Job: a nail file that folds along the back of a pocket knife and opens to a right angle.

It turns on a 2.2 mm pin, which is the datum, with x along the file. A spring holds it in both positions. Folded, the spring's seat is at y = -2.7. Open, the seat is at x = -2.7, and a step at y = 2.7 is the stop. In between, the seat may be pushed back by 0.5 mm, and the tang has to clear the step.

Side room is 1.48 mm between two liners, with 0.04 mm of that for play. The folded file may be up to 46 mm long from the pin, and beyond x = 10 nothing may go below y = -2.9. Loads are a finger's, and it gets washed. We make 50,000 a year.

Light loads leave the shape to the nail and the spring. I use 420 stainless, blanked, with the cuts milled while it is soft, then hardened so that they last, and ground to 1.44 mm.

The file is 5.4 mm wide, the same as its tang, so the long sides run straight through. It ends in a slanted tip about 39 mm from the pin.

One face has 31 vee cuts across its full width, 0.28 mm deep and 0.68 mm apart. Each is 0.56 mm wide, which leaves a narrow land of 0.12 mm between cuts. They cover about 21 mm, and 1.16 mm of steel remains under them.

At the tang, flats 2.7 mm from the pin hold the file folded and open. One corner is a 3.2 mm cam that moves the spring by 0.5 mm; the other is rounded about the pin to pass the step.

CAD program (CadQuery, mm):

```python
"""Nail file."""

import math
import cadquery as cq

spring_t = 1.48
side_play = 0.04  # tools are ground this much thinner than their springs, and run oiled
tool_t = spring_t - side_play
back_pin_d = 2.2
pin_play = 0.1
back_hole_d = back_pin_d + pin_play
cam_corner = 0.4
back_flat, back_lift = 2.7, 0.5
file_from, file_pitch, file_cuts, file_depth = 11.2, 0.68, 31, 0.28


def upright(x, y):
    """Selects the upright edge of the blank at x, y."""
    return cq.selectors.NearestToPointSelector((x, y, tool_t / 2))


def outline(corners):
    """A blank with straight sides and rounded corners."""
    blank = cq.Workplane("XY").polyline([c[:2] for c in corners]).close().extrude(tool_t)
    for x, y, *radius in corners:
        if radius:
            blank = blank.edges(upright(x, y)).fillet(radius[0])
    return blank


def cammed(corners, flat, r):
    """An outline whose end is cut to a cam of radius r about the pin, with eased corners."""
    waste = (
        cq.Workplane("XY")
        .center(-1.5 * r, 0)
        .rect(3 * r, 3 * r)
        .extrude(tool_t)
        .cut(cq.Workplane("XY").circle(r).extrude(tool_t))
    )
    reach = math.sqrt(r**2 - flat**2)
    return (
        outline(corners)
        .cut(waste)
        .edges(upright(-flat, -reach) + upright(-reach, -flat))
        .fillet(cam_corner)
    )


def back_tool(corners, flat=back_flat):
    """An outline on the squared tang: one corner is the cam, the other is rounded about the pin to pass the spring's step."""
    return cammed([(-flat, flat, flat), (-flat, -flat), *corners], flat, flat + back_lift)


def file_blank():
    return back_tool([(40.3, -back_flat, 1), (35.6, back_flat, 9)])


pin_hole = cq.Workplane("XY").circle(back_hole_d / 2).extrude(tool_t)

teeth = (
    cq.Workplane("XZ")
    .pushPoints([(file_from + k * file_pitch, tool_t) for k in range(file_cuts)])
    .polygon(4, 2 * file_depth)
    .extrude(2 * back_flat, both=True)
)

result = file_blank().cut(pin_hole).cut(teeth)
```
